Each of 1,200 leaf blowers a year needs a hub that carries its welded impeller on the engine's crankshaft, turns it with 36 N m at 3,600 rpm, and can be drawn off with a puller after years outdoors. Measured from the shaft's 35 mm shoulder, the shaft is 25.4 mm across and 73 mm long with a 6.35 mm square key, and a 6 mm blade goes on after the hub, under a spacer and a bolt in the shaft's end that clamps everything against the shoulder. A 6 mm steel disc and four paddles with 46 mm deep roots are welded to the hub, and the disc's back must clear bolt heads that reach 1.6 mm past the shoulder by at least 5 mm.

The length follows from the clamp: 68 mm plus the 6 mm blade is 74 mm, so the spacer bears on the blade and stands 1 mm clear of the shaft's end.

A spigot 50 mm across and 14 mm long locates the disc against a step. The disc's back then lies 8 mm from the shoulder, 6.4 mm clear of the bolt heads. The 60 mm body ahead of it takes the paddles' welds.

S355 is strong enough and welds well. The hub is turned from a billet. Bore and keyway are finished only after the impeller is welded, because welding pulls it out of true.

Two M8 holes for the puller, 21.5 mm from the axis, leave 4.8 mm to the bore and 4.5 mm to the outside, below the 1 mm chamfers.

CAD program (CadQuery, mm):

```python
"""Hub."""

import cadquery as cq

SHAFT_D = 25.4
KEY = 6.35
KEYWAY_TO = 15.7
HUB_D, HUB_L, SPIGOT_D, SPIGOT_L = 60, 68, 50, 14
PULLER_R, PULLER_D, PULLER_DRILL, PULLER_DEPTHS = 21.5, 8, 6.8, (16, 22)  # two M8 holes for a puller; the blade covers them and keeps them clean
PULLER_HOLES = [(0, y) for y in (-PULLER_R, PULLER_R)]

keyway = cq.Workplane("XY").box(KEYWAY_TO, KEY, HUB_L, centered=(False, True, False))

result = (
    cq.Workplane("XY")
    .circle(SPIGOT_D / 2)
    .extrude(SPIGOT_L)
    .faces(">Z")
    .workplane()
    .circle(HUB_D / 2)
    .extrude(HUB_L - SPIGOT_L)
    .faces(">Z")
    .workplane()
    .hole(SHAFT_D)
    .faces("<Z or >Z")
    .edges()
    .chamfer(1)
    .cut(keyway)
    .faces(">Z")
    .workplane(origin=(0, 0, HUB_L))
    .pushPoints(PULLER_HOLES)
    .cboreHole(PULLER_DRILL, PULLER_D, PULLER_DEPTHS[0], PULLER_DEPTHS[1])
)
```
